- Yearly need: 280,000.
- Stands between a positive and a negative plate in a flooded lead-acid cell. It must stop metallic contact, let ions through and let gas bubbles rise.
- Datum: top of the floor support on which it stands, z = 0; y = 0 at mid-width.
- Plates: both 180 mm wide, z = 5 to 307. The positive's cloth edge reaches 184 mm.
- The positive's face is a row of upright 9 mm tubes at a pitch of 9.5 mm. The negative's face is flat. The gap between tube crests and negative is 3.4 mm.
- Jar: 190 mm wide inside at the support. Cast lead straps start at z = 334, and casting them needs about 10 mm free below.
- The stack may come out slightly thick and is then pressed together.
- Sulphuric acid, up to 50 °C, 15 years.

A flat sheet 3.4 mm thick would fill the gap, but it would displace acid and trap gas. I take 0.8 mm microporous sheet of PVC and silica and corrugate it hot over a ribbed tool to an overall 3.4 mm. The upright channels hold acid and let bubbles rise. The waves also yield a little if the stack is thick.

There are 15 waves at a pitch of 12 mm, with crests that are flat over about 2 mm and slopes of about 40° that release from the tool. The pitch differs from the tubes' 9.5 mm, so some crests always bear on tubes and none of the sheets has to be lined up. Bends have a radius of 1.5 mm.

The sheet is 188.5 mm wide and 323 mm high, less 0.1 mm of trim at each end. It overlaps the plates by 4 mm at the sides, 5 mm below and 16 mm above, where a bridge of shed paste could form, and leaves 11 mm under the straps.

CAD program (CadQuery, mm):

```python
"""Separator. Microporous sheet: ions pass through it, gas rises in its channels, and its waves yield if the pack comes out thick."""

import math

import cadquery as cq

SEP_H = 323
SEP_T = 3.4
SEP_W, SEP_SHEET, WAVES, WAVE_PITCH, SEP_CREST, SEP_R, TRIM = 188.5, 0.8, 15, 12, 3, 1.5, 0.1
LOW, HIGH = -SEP_T / 2, SEP_T / 2 - SEP_SHEET


def row(count, pitch):
    return [(i - (count - 1) / 2) * pitch for i in range(count)]


def separator_wave(width=SEP_W, depth=0):
    """(x, y) along the separator's -x face, or at a depth into the sheet. The waves' pitch isn't the tubes', so that some crests bear on tubes however it lies."""
    foot, crest = (WAVE_PITCH - SEP_CREST) / 2, SEP_CREST / 2
    shift = depth * math.tan(math.atan2(HIGH - LOW, foot - crest) / 2)
    low, high, foot, crest = LOW + depth, HIGH + depth, foot + shift, crest + shift
    waves = [p for y in row(WAVES, WAVE_PITCH) for p in ((low, y - foot), (high, y - crest), (high, y + crest), (low, y + foot))]
    return [(low, -width / 2), *waves, (low, width / 2)]


separator = (
    cq.Workplane("XY", origin=(0, 0, TRIM))
    .polyline(separator_wave() + separator_wave(depth=SEP_SHEET)[::-1])
    .close()
    .extrude(SEP_H - 2 * TRIM)
)

# the bends, concentric through the sheet
for x, radius in (
    (LOW, SEP_R),
    (HIGH, SEP_R),
    (LOW + SEP_SHEET, SEP_R - SEP_SHEET),
    (HIGH + SEP_SHEET, SEP_R + SEP_SHEET),
):
    separator = (
        separator.edges("|Z")
        .filter(lambda e: abs(e.Center().x - x) < 0.01 and abs(e.Center().y) < SEP_W / 2 - 1)
        .fillet(radius)
    )

result = separator
```
